Under the right-hand ink tray of a printing machine, this slide moves the tray to front and rear and lets it turn, to bring one colour onto the other.

Datum: the tray's turning axis, at the slide's underside; x outwards, y to the rear, z up.
- Below: a dovetail tongue along y at x 0, 60°, 40 mm at its root, 8 mm high, y -68 to 73.
- A loose brass gib, 5 x 90 mm, takes up play on the outer flank. Its three M5 x 25 screws press at y -6, 26 and 58, z 4.5.
- Feed screw M6 from the front, x 0, z 17; travel 3 mm forward, 4 mm back.
- Above: the tray, 120 mm wide, rests at z 34. Its spigot is 80 mm across and 10 mm long, with flats 56 mm apart facing ±x.
- Load: 590 N down at y -17.
- A twin slide stands close on the inner side; only front and outer side can be reached.
- Ink and thinner. 300 a year.

The height of 34 mm has to hold three things above each other: the tongue's groove, the feed screw and the spigot. The groove takes 8.5 mm and the spigot's bore 10.5 mm. The 15 mm between them carries the M6 feed thread and the load.

I mill the slide from 6061-T6 and anodise it. It is 110 mm wide, narrower than the tray, and 141 mm long, as long as the tongue.

The groove fits the tongue with 0.05 mm on the inner flank and is 5.5 mm wider on the outer one, for the gib. All side screws enter from the outer face. The gib threads start 4 mm deep, so their screws stay below the surface.

Two M6 threads, 22 mm either side of the turning axis, let screws press on one flat of the spigot. One in and the other out by a turn swings the tray 2.6°; tightening both clamps it in the bore.

CAD program (FreeCAD, mm):

```python
"""Upper stage. Here the tray's turning axis stands at x 0, y 45; z 0 is the underside."""

from math import radians, tan
import FreeCAD as App
import Part
from FreeCAD import Vector

PLAY, SPARE = 0.05, 0.5  # on a sliding face; over a face that doesn't bear
DOVE_H, DOVE_ANGLE = 8, 60  # all dovetail guides
GIB_W = 5
GIB_SEAT = 6
GIB_X, GIB_SCREW_L = (-32, 0, 32), 25  # the outer screws take up the play, the middle one locks
REGISTER_Y = (-33, 118)
REGISTER_MID = 45
STAGE_W = 110
LOWER_H = 26
UPPER_H = 34
Y_NECK = 40
KEEP_T = 6
KEEP_RISE = 22
STAGE_LOCK_Y = 71
SPIGOT_D, SPIGOT_FLATS, SPIGOT_H, TURN_ARM = 80, 56, 10, 22
THREAD = {6: 1}
CLEAR = {5: 5.5}

LOCK_Z = 4.5
UPPER_Y = (REGISTER_Y[0] + KEEP_T + 4, REGISTER_Y[1])
FRONT_KEEP_Z = LOWER_H - 5
TURN_SCREWS = [(REGISTER_MID + s * TURN_ARM, UPPER_H - SPIGOT_H / 2) for s in (-1, 1)]

half = STAGE_W / 2
length = UPPER_Y[1] - UPPER_Y[0]
wall = half - Y_NECK / 2

# The dovetail groove is wider on the side of the gib.
high = DOVE_H + SPARE
flare = high / tan(radians(DOVE_ANGLE))
left = -Y_NECK / 2 - PLAY
right = Y_NECK / 2 + PLAY + GIB_W + SPARE
profile = [(left, 0), (right, 0), (right + flare, high), (left - flare, high), (left, 0)]
outline = Part.makePolygon([Vector(x, UPPER_Y[0], z) for x, z in profile])
groove = Part.Face(outline).extrude(Vector(0, length, 0))

result = Part.makeBox(STAGE_W, length, UPPER_H, Vector(-half, UPPER_Y[0], 0))
result = result.cut(groove)

# seat of the tray's spigot
seat_h = SPIGOT_H + SPARE
seat = Part.makeCylinder(SPIGOT_D / 2 + PLAY, seat_h, Vector(0, REGISTER_MID, UPPER_H - seat_h))
result = result.cut(seat)

# blind thread with the tap drill's run-on
start = Vector(0, UPPER_Y[0], FRONT_KEEP_Z + KEEP_RISE - LOWER_H)
inward = Vector(0, 1, 0)
result = result.cut(Part.makeCylinder((6 - THREAD[6]) / 2, 22 + 3 * THREAD[6], start, inward))
result = result.cut(Part.makeCylinder(6 / 2, 22, start, inward))

# screws that turn the tray
inward = Vector(-1, 0, 0)
for y, z in TURN_SCREWS:
    result = result.cut(Part.makeCylinder(6 / 2, half - SPIGOT_FLATS / 2, Vector(half, y, z), inward))

# screws of the gib
for x in GIB_X:
    start = Vector(half, STAGE_LOCK_Y + x, LOCK_Z)
    result = result.cut(Part.makeCylinder(5 / 2, wall - GIB_W, start, inward))
    result = result.cut(Part.makeCylinder(CLEAR[5] / 2, wall - GIB_SEAT - GIB_SCREW_L, start, inward))

result = result.removeSplitter()
Part.show(result)
```
